Job: close the lower end of a hollow steel upright and give the tall furnace on it a support further back, against tipping. One per machine, 150 a year.

Datum: the upright's front face and lower end.

- Inside, the upright is 110 mm wide, and its front wall is 3 mm thick with a 3 mm inner corner radius. Its rear wall, 38 to 40 mm back, ends 3 mm above the lower end.
- Two rubber feet, 26 mm across, stand 110 mm back and 70 mm apart. Each is held by an M4 clinch nut in a 5.4 mm hole.
- At the point of tipping, both feet together carry the machine's 343 N.
- An M8 bolt may anchor the machine between the feet.
- A hatch cover on the upright's back starts 33 mm up.
- Nothing may reach more than 140 mm back.
- The upright is washed and painted after welding, and must drain.

The feet lie 70 mm behind the upright's back, so tipping bends the part there with 343 x 70 = 24 N m. A flat 3 mm plate 110 mm wide has a section modulus of 165 mm³ and would see about 145 MPa. Folding up a 28 mm flange on each side raises the modulus to about 1,280 mm³, and the stress falls to 19 MPa. The flanges butt against the upright's back and are welded there. They stay 5 mm below the hatch cover.

One laser-cut blank of 3 mm S235 does both jobs. Its front portion closes the duct, and the rear wall stands on it. Notches beside the neck end the bends cleanly. The heel runs to 125 mm, which just covers the feet, and its flanges slope down to 16 mm at the end.

The plate has two 5.4 mm holes for the foot nuts, a 9 mm hole for the anchor and a 4 mm drain.

CAD program (FreeCAD, mm):

```python
"""Column foot. Welded into the column's lower end and against its back, it shuts the cable duct and stands the column on the bench; the small hole drains the baths"""

import math

import FreeCAD as App
import Part
from FreeCAD import Vector

REAR = Vector(0, 1, 0)
CLINCH = {3: (4.2, 6.3, 1.5), 4: (5.4, 7.9, 2), 6: (8.7, 11, 4)}  # hole, body, height
BASE_REAR = 130
COLUMN_W = 120
COLUMN_D = 40
COLUMN_T = 3
COLUMN_BACK_T = 2
COLUMN_IN = COLUMN_W / 2 - COLUMN_T
DRAIN_D = 4
HEEL_END, HEEL_H, HEEL_TAIL, ANCHOR_BOLT_HOLE = 125, 28, (30, 16), 9
HEEL_FOOT_Y = 110
HEEL_FEET = [(x, BASE_REAR + HEEL_FOOT_Y) for x in (-35, 35)]

XY = App.Placement()
XZ = App.Placement(Vector(0, COLUMN_D, 0), App.Rotation(Vector(1, 0, 0), 90))
YZ = App.Placement(Vector(-COLUMN_W / 2, 0, 0), App.Rotation(Vector(1, 1, 1), 120))


def outline(plane, points):
    """A polygon; a third number rounds that corner."""
    corners = [Vector(p[0], p[1], 0) for p in points]
    edges = []
    first = last = None
    for i, p in enumerate(points):
        corner = corners[i]
        start = end = corner
        arc = None
        if len(p) > 2:
            back = (corners[i - 1] - corner).normalize()
            ahead = (corners[(i + 1) % len(corners)] - corner).normalize()
            half = back.getAngle(ahead) / 2
            start = corner + back * (p[2] / math.tan(half))
            end = corner + ahead * (p[2] / math.tan(half))
            middle = corner + (back + ahead).normalize() * (p[2] / math.sin(half) - p[2])
            arc = Part.Arc(start, middle, end).toShape()
        if last is None:
            first = start
        else:
            edges.append(Part.makeLine(last, start))
        if arc:
            edges.append(arc)
        last = end
    edges.append(Part.makeLine(last, first))
    wire = Part.Wire(edges)
    return Part.Face(wire.transformed(plane.toMatrix()))


def hole(x, y, d):
    return Part.makeCylinder(d / 2, COLUMN_T + 2, Vector(x, y, -1))


x, t = COLUMN_IN - COLUMN_BACK_T, COLUMN_T
right = [(x, t, t), (x, COLUMN_D - t), (x - 2.5 * t, COLUMN_D - t), (x - 2.5 * t, COLUMN_D)]
plate = outline(XY, right + [(-u, *rest) for u, *rest in right[::-1]]).extrude(Vector(0, 0, t))

near = [(-x, HEEL_H), (-x, 0, 2 * t), (x, 0, 2 * t), (x, HEEL_H)]
far = [(t - x, HEEL_H), (t - x, t, t), (x - t, t, t), (x - t, HEEL_H)]
heel = outline(XZ, near + far[::-1]).extrude(REAR * (HEEL_END - COLUMN_D))

tail = outline(YZ, [(HEEL_END - HEEL_TAIL[0], HEEL_H), (HEEL_END, HEEL_TAIL[1]), (HEEL_END, HEEL_H)])
cuts = [tail.extrude(Vector(COLUMN_W, 0, 0))]
cuts.append(hole(0, COLUMN_D / 2, DRAIN_D))
cuts += [hole(u, HEEL_FOOT_Y, CLINCH[4][0]) for u, _ in HEEL_FEET]
cuts.append(hole(0, HEEL_FOOT_Y, ANCHOR_BOLT_HOLE))

result = plate.fuse(heel).removeSplitter().cut(cuts).removeSplitter()
Part.show(result)
```
